- Carries one tow-pin unit across the middle of a low towing vehicle. Two per vehicle, 200 a year.
- Datum: the pin's axis, and the top faces of two steel blocks on the frame rails. x runs across, y to the rear.
- The blocks reach from 63 to 88 on each side, with M8 threads at x ±75.5, y −22 and 67. The rails' inner faces are at ±88. A lid lies 18 above the blocks.
- Pin housing: 44 body passing upward; 72 flange from below with four M6 threads on a 58 circle, at 45°.
- Actuator hanger below: M5 at (−14, 43) and (14, 61). Sensor arm below: M5 at (−32, 36) and (−32, 56).
- Position switch on top at (46, 6), 26 across, 40 along and 10 high: M4 threads 14 before and behind, 10 plug pointing down.
- The pin takes 2 kN along y, 49 above the blocks.
- The 150 kg vehicle is also craned from here, by two M8 eye bolts on each bridge.

Everything here hangs from or stands on one level, so a flat plate does the job: S235, laser-cut, 174 × 129, zinc plated. It leaves 1 mm to each rail.

The lid sets the thickness. An 8 mm plate and an 8 mm M8 screw head use 16 of the 18 mm; a 10 mm plate would bring the heads against the lid.

The 2 kN pull tips the plate with 2,000 × 49 = 98 N m. The screw rows are 89 apart, so each of the two loaded screws takes about 550 N, which is little for M8.

The housing passes a 44.5 hole and its flange bears from below. Clearance holes serve the hanger, arm and switch, and a 12 hole lets the switch's plug through. Two tapped M8 holes at x ±50, y −32 take the eye bolts, with 8 mm of thread for about 370 N each, or 740 N where the sling hangs on two of the four.

The switch sets how far forward these holes lie. An eye bolt's ring, 36 across, reaches 16 from its axis at the level of the switch's top. With the holes at y −28 the switch would begin 14 away, and the right eye bolt couldn't be screwed down onto the plate. At y −32 it begins 18 away, which leaves the ring about 2 mm. The bolt's collar, 20 across, then reaches y −42, so the plate's front edge lies at y −44.

CAD program (CadQuery, mm):

```python
"""Pin bridge."""

import math
import cadquery as cq

SIDES = (-1, 1)
CLEAR = {3: 3.4, 4: 4.5, 5: 5.5, 6: 6.6, 8: 9}  # clearance holes, ISO 273
BRIDGE_T = 8
BRIDGE_HALF = 87
BRIDGE_Y = (-44, 85)
BRIDGE_SCREWS = [(x, y) for x in (-75.5, 75.5) for y in (-22, 67)]
LIFTING_HOLES = [(s * 50, -32) for s in SIDES]  # M8, for eye bolts to DIN 580, whose rings turn clear of the switch
HOUSING_D = 44
HOUSING_PCD = 58
ACTUATOR_Y = 52
CLEVIS_SCREWS = [(-14, -9), (14, 9)]
SENSOR_ARM_SCREWS = [(-32, 36), (-32, 56)]
CART_SWITCH_AT = (46, 6)
CART_SWITCH_SCREW = 14
CART_SWITCH_PLUG = (10, 14)


def ring(count, diameter, start=0):
    """Places on a pitch circle."""
    angles = [math.radians(start + 360 * k / count) for k in range(count)]
    return [(diameter / 2 * math.cos(a), diameter / 2 * math.sin(a)) for a in angles]


def cart_switch_screws():
    return [(CART_SWITCH_AT[0], CART_SWITCH_AT[1] + s * CART_SWITCH_SCREW) for s in SIDES]


def bridge_hangers():
    return [(x, ACTUATOR_Y + y) for x, y in CLEVIS_SCREWS] + SENSOR_ARM_SCREWS


bridge = (
    cq.Workplane("XY")
    .center(0, sum(BRIDGE_Y) / 2)
    .rect(2 * BRIDGE_HALF, BRIDGE_Y[1] - BRIDGE_Y[0])
    .extrude(BRIDGE_T)
    .edges("|Z")
    .fillet(5)
    .faces(">Z")
    .workplane(origin=(0, 0, 0))
    .pushPoints([(0, 0)])
    .hole(HOUSING_D + 0.5)
    .pushPoints(BRIDGE_SCREWS)
    .hole(CLEAR[8])
    .pushPoints(ring(4, HOUSING_PCD, 45))
    .hole(CLEAR[6])
    .pushPoints(bridge_hangers())
    .hole(CLEAR[5])
    .pushPoints(LIFTING_HOLES)
    .hole(8)
    .pushPoints([CART_SWITCH_AT])
    .hole(CART_SWITCH_PLUG[0] + 2)
    .pushPoints(cart_switch_screws())
    .hole(CLEAR[4])
)

result = bridge
```
